All the thrust of a ball screw slide ends in this plate: 1,000 N either way along the screw. Yearly need: 2,000.

Datum: screw axis, at the face toward the motor.
- Thrust bearing: 26 mm outside, 12 mm wide, seals 22 mm across. The screw's shoulder holds its far face 13.5 mm in.
- A cover on the motor side presses the outer ring inward with 2 kN. It has four M3 screws on 29 × 18 mm, reaching 4.75 mm in.
- Two 12 mm g6 shafts pass through at x = ±28, level with the axis.
- The base's top lies 20 mm below the axis. Its holes, 7.5 mm in from the datum face, are for M5 screws at x = ±30, reaching 11.1 mm up, and 5 mm m6 dowels at x = ±20.
- The carriage stops against the far face, 15 mm from the datum.

Fixtures pass 18 mm above the axis.

The bearing must be held both ways without shims, so its seat ends in a lip. The seat is 26 H7 and 13.5 mm deep, held to ±0.03 mm because the cover's grip depends on it. The lip is 1.5 mm thick with a 22 mm bore, so it touches the outer ring and not the seal. Clamp and thrust together, 3 kN, shear it at 3,000 / (π × 26 × 1.5) = 24 MPa.

I mill the plate from 6061-T6 bar, 80 × 36 × 15 mm, and finish the bearing seat and shaft holes in one set-up so that they stay parallel.

Thrust acts 20 mm above the foot. Dowels pressed into 4.98 mm reamed holes, 11 mm deep, take it sideways. The two M5 threads take the tipping: 20 N m over about 7 mm is 1.4 kN a screw. The cover's M3 holes are tapped 6.5 mm deep. The plate is black anodised.

CAD program (build123d, mm):

```python
"""Bearing plate. z = 0 is the face toward the motor."""

import math
from build123d import *

WIDTH = 80  # base, plates and carriage
AXIS_HEIGHT = 40  # screw and guide shafts, above the floor
CORNER = 1  # radius at the corners of plates and carriage
EDGE = 0.4  # their broken edges
LEAD_IN = 0.5  # chamfer at bores and shaft ends
DRILL_POINT = 140
PITCH = {2.5: 0.45, 3: 0.5, 4: 0.7, 5: 0.8}
END_PLATE_TOP = 56  # above the floor; the bearing plate ends level with it
BEARING_PLATE_T = 15
LIP_BORE = 22  # in the bearing plate, in front of the thrust bearing
LIP_T = 1.5
DOWEL_TIGHT_D = 4.98
DOWEL_HOLE_DEPTH = 11
DOWEL_DRILL_D, DOWEL_DRILL_DEPTH, DOWEL_LEAD_IN = 4.8, 12, 0.3
FOOT_SCREW = 5
CELL = 20
CELLS_X = [(k - 1.5) * CELL for k in range(4)]
FOOT_X = [CELLS_X[0], CELLS_X[-1]]
DOWEL_X = [-CELL, CELL]
SHAFT_D, SHAFT_PITCH = 12, 56
SHAFT_POINTS = [(-SHAFT_PITCH / 2, 0), (SHAFT_PITCH / 2, 0)]
BEARING_3000 = (10, 26, 12, 14.5, 22)  # double-row angular contact, at the driven end
FIXED_SEAT_D, FIXED_W = BEARING_3000[1:3]  # H7
FIXED_SEAT_DEPTH = BEARING_PLATE_T - LIP_T
COVER_SCREW = 3
COVER_PITCH_X = 29
COVER_PITCH_Y = 18
COVER_TAP_DEPTH, COVER_DRILL_DEPTH = 6.5, 8
COVER_POINTS = [(i * COVER_PITCH_X / 2, k * COVER_PITCH_Y / 2) for i, k in ((1, 1), (-1, 1), (-1, -1), (1, -1))]
HIGH = (Align.CENTER, Align.CENTER, Align.MAX)


def tap_drill(d):
    return d - PITCH[d]


def point_length(d):
    """Height of a drill's cone."""
    return d / 2 / math.tan(math.radians(DRILL_POINT / 2))


def turned(*profile):
    """A solid of revolution about z, from (diameter, z) corners."""
    with BuildPart() as solid:
        with BuildSketch(Plane.XZ):
            Polygon(*[(d / 2, z) for d, z in profile], align=None)
        revolve(axis=Axis.Z)
    return solid.part


def bore(d, depth, lead_in=LEAD_IN):
    """The room of a flat-bottomed bore with a chamfered mouth, from z = 0 downward."""
    return turned((0, 0), (d + 2 * lead_in, 0), (d, -lead_in), (d, -depth), (0, -depth))


def drilled_hole(d, depth):
    """The room of a blind hole that ends in the drill's point, from z = 0 downward."""
    return turned((0, 0), (d, 0), (d, -depth), (0, -depth - point_length(d)))


def tapped_hole(d, depth, drilled, flat=False):
    """The room of a blind tapped hole, from z = 0 downward; it ends in the drill's point, or flat."""
    core = tap_drill(d)
    return turned((0, 0), (d, 0), (d, -depth), (core, -depth), (core, -drilled), (0, -drilled - (0 if flat else point_length(core))))


def underside(z=0):
    """A work plane on a face that looks toward -z."""
    return Plane(origin=(0, 0, z), x_dir=(1, 0, 0), z_dir=(0, 0, -1))


def entering(at, facing):
    """The place of a hole or screw head at a point on a face that looks the given way."""
    return Plane(origin=at, z_dir=facing).location


def plate_blank(bottom, top, thickness):
    """A plate of the stage's width between two heights above the floor, with the screw's axis as origin."""
    with BuildPart() as plate:
        with BuildSketch():
            with Locations((0, (bottom + top) / 2 - AXIS_HEIGHT)):
                RectangleRounded(WIDTH, top - bottom, CORNER)
        extrude(amount=thickness)
        chamfer(plate.edges().group_by(Axis.Z)[0] + plate.edges().group_by(Axis.Z)[-1], EDGE)
    return plate.part


sole = CELL - AXIS_HEIGHT
with BuildPart() as plate:
    add(plate_blank(CELL, END_PLATE_TOP, BEARING_PLATE_T))
    with Locations(Plane.XY.offset(BEARING_PLATE_T)):
        add(bore(LIP_BORE, BEARING_PLATE_T, EDGE), mode=Mode.SUBTRACT)
    with Locations(underside()):
        add(bore(FIXED_SEAT_D, FIXED_SEAT_DEPTH), mode=Mode.SUBTRACT)
        with Locations(*COVER_POINTS):
            add(tapped_hole(COVER_SCREW, COVER_TAP_DEPTH, COVER_DRILL_DEPTH), mode=Mode.SUBTRACT)
    with Locations(underside(), Plane.XY.offset(BEARING_PLATE_T)):
        with Locations(*SHAFT_POINTS):
            add(bore(SHAFT_D, BEARING_PLATE_T), mode=Mode.SUBTRACT)
    with Locations(*[entering((x, sole, BEARING_PLATE_T / 2), (0, -1, 0)) for x in FOOT_X]):  # tapped through to the shaft holes
        Cylinder(FOOT_SCREW / 2, -sole, align=HIGH, mode=Mode.SUBTRACT)
    with Locations(*[entering((x, sole, BEARING_PLATE_T / 2), (0, -1, 0)) for x in DOWEL_X]):
        add(drilled_hole(DOWEL_DRILL_D, DOWEL_DRILL_DEPTH), mode=Mode.SUBTRACT)
        add(bore(DOWEL_TIGHT_D, DOWEL_HOLE_DEPTH, DOWEL_LEAD_IN), mode=Mode.SUBTRACT)

result = plate.part
```
